Three laser mirrors, each a molybdenum disc of 25 mm diameter and 3 mm thickness, have to be held in adjustable aluminium plates. The mirror's front rests on a shoulder in the plate. Behind it the plate has an M27 x 1 thread that begins level with the mirror's back and ends at the plate's rear face, 7 mm further on. The retaining piece must press evenly on the mirror's back, must not stand out of the plate, and has to come out often for cleaning without wearing the thread. Dust and some heat are present; 600 a year are needed.

A threaded ring presses all round at once, so it doesn't tilt the mirror as separate clips could. I turn it from brass C360, which cuts cleanly and runs in an aluminium thread without seizing, also after many removals.

It is 7 mm long and ends flush with the plate's rear face. The first 1.5 mm is a plain nose of 25 mm diameter, the size of the mirror. It keeps the ring's thread away from the last, incomplete turns at the bottom of the plate's thread, so the ring seats on the mirror and not on the thread's end.

The bore is 18 mm, which leaves a flat land 3.5 mm wide to press on the mirror's edge. A slot across the rear face, 2 mm wide and 1 mm deep, takes a flat key.

The part in CadQuery (millimetres):

```python
"""Mirror ring."""

import cadquery as cq

MIRROR_T = 3
MIRROR_RING = 27
MOUNT_BACK = 10
RING_NOSE = 1.5
RING_BORE = 18
KEY_SLOT = (2, 1)
THREAD_CHAMFER = 0.8

r, bore, c, top = MIRROR_RING / 2, RING_BORE / 2, THREAD_CHAMFER, MOUNT_BACK - MIRROR_T
slot_width, slot_depth = KEY_SLOT

ring = (
    cq.Workplane("XZ")
    .polyline([(bore, 0), (r - 1, 0), (r - 1, RING_NOSE), (r, RING_NOSE + 1), (r, top - c), (r - c, top), (bore, top)])
    .close()
    .revolve(360, (0, 0), (0, 1))
)
key_slot = (
    cq.Workplane("XY", origin=(0, 0, top))
    .rect(2 * MIRROR_RING, slot_width)
    .extrude(-slot_depth)
)

result = ring.cut(key_slot)
```
